A small loudspeaker needs a closed, airtight box behind it, 150 mm in each direction inside. Four of these parts form its walls, between a baffle in front and a base behind.

Baffle and base each carry a raised square of 149.8 mm, 3 mm high, which the walls enclose. The faces on which the walls stand are 156 mm apart. The box may be 176 mm square outside at most, since a screwdriver has to pass on both sides of it. The cone's air pressure is the only load, but the walls mustn't buzz or leak. Nobody sees them. We'd like all four to be the same. That makes four a year.

Plywood of 9 mm is stiff over a 150 mm span and holds a clean rebate. It makes the box 168 mm square outside, within the 176 mm.

For four equal walls, each one runs past the next in a ring. One end has a rebate on the inner face, 9 mm wide and 3 mm deep. The plain end of the neighbour sits in it. That gives a length of 150 + 9 + 3 = 162 mm. The step locates the corner during gluing and gives air a bent path through the joint.

The height is 156 mm, so the walls reach 3 mm past the inside at each end and close round the raised squares of baffle and base. All edges are therefore stepped and glued, and no separate seal is needed.

The router cuts outline and rebate from one face.

The part in OpenSCAD (millimetres):

```openscad
// Chamber side. One of four, each in the rebate of the next; the outer face lies on z = 0.

$fn = 96;

CHAMBER = 150;  // a closed cube of 3.4 litres
PLY = 9;
PLY_REBATE = 3;
CHAMBER_SIDE_H = CHAMBER + 2 * PLY_REBATE;

eps = 0.01;

module side() {
    difference() {
        translate([-CHAMBER / 2 - PLY_REBATE, 0, 0])
            cube([CHAMBER + PLY + PLY_REBATE, CHAMBER_SIDE_H, PLY]);
        translate([CHAMBER / 2, -eps, PLY - PLY_REBATE])
            cube([PLY + eps, CHAMBER_SIDE_H + 2 * eps, PLY_REBATE + eps]);
    }
}

side();
```
